A cylinder tilts the clamp of a manipulator by pulling on this stud, which stands out sideways from the clamp. Distances are from the clamp's middle plane.

- It is welded into a plate 15 mm thick, from 67 to 82, whose hole is 32.1 mm.
- The cylinder's rod eye has a ball of 20 mm bore, 25 wide, centred at 150. It must stay free to turn and come off for service. A washer and an M10 screw keep it on.
- The cylinder pulls with up to 7.4 kN, square to the stud, each time a workpiece is turned.
- One per machine, 60 a year; indoors, painted except where the eye sits.

This is a cantilever, loaded 68 mm beyond the plate: 7.4 kN x 68 mm = 500 Nm. At 32 mm diameter that gives about 156 MPa beside the weld. S355 carries it and welds without preheating, which a stronger alloy steel would need.

It is a simple turned part. The 32 mm body runs from the plate's back to a shoulder at 137.3, so the thick part reaches as close to the eye as it can. Beyond that a 20 mm journal, 0.04 under size, takes the ball. There the lever is only 13 mm, and the stress stays under 130 MPa even with the screw hole.

The journal is 25.4 mm long for a 25 mm ball. The washer therefore tightens on the stud's end and leaves the eye 0.4 mm of play. The M10 thread is 20 deep.

The model, in OpenSCAD:

```openscad
// Crank stud.

$fn = 96;
eps = 0.01;

PITCH = 1.5;  // M10
PLAY = 0.04;  // off a pin that runs or slips in a reamed hole
EYE_D = 20;
EYE_W = 25;
TILT_Y = 150;
CRANK_D = 32;
CRANK_Y = 67;

// The tap drill.
function core(d) = d - PITCH;

// Blind thread down from the origin, drilled three pitches deeper, ending in the drill's point.
module tapped(d, depth) {
    r = core(d) / 2;
    deep = depth + 3 * PITCH;
    rotate_extrude()
        polygon([
            [0, eps],
            [0, -deep - r / tan(59)],
            [r, -deep],
            [r, -depth],
            [d / 2, -depth],
            [d / 2, eps]
        ]);
}

PIN_TAP = 20;

shoulder = TILT_Y - EYE_W / 2 - 0.2;
end = TILT_Y + EYE_W / 2 + 0.2;
c = 0.5;  // chamfer on the edges that stand free

// The turned piece.
module stud() {
    crank_r = CRANK_D / 2;
    eye_r = (EYE_D - PLAY) / 2;
    rotate_extrude()
        polygon([
            [0, CRANK_Y],
            [crank_r - c, CRANK_Y],
            [crank_r, CRANK_Y + c],
            [crank_r, shoulder - c],
            [crank_r - c, shoulder],
            [eye_r, shoulder],
            [eye_r, end - c],
            [eye_r - c, end],
            [0, end]
        ]);
}

difference() {
    stud();
    translate([0, 0, end]) tapped(10, PIN_TAP);
}
```
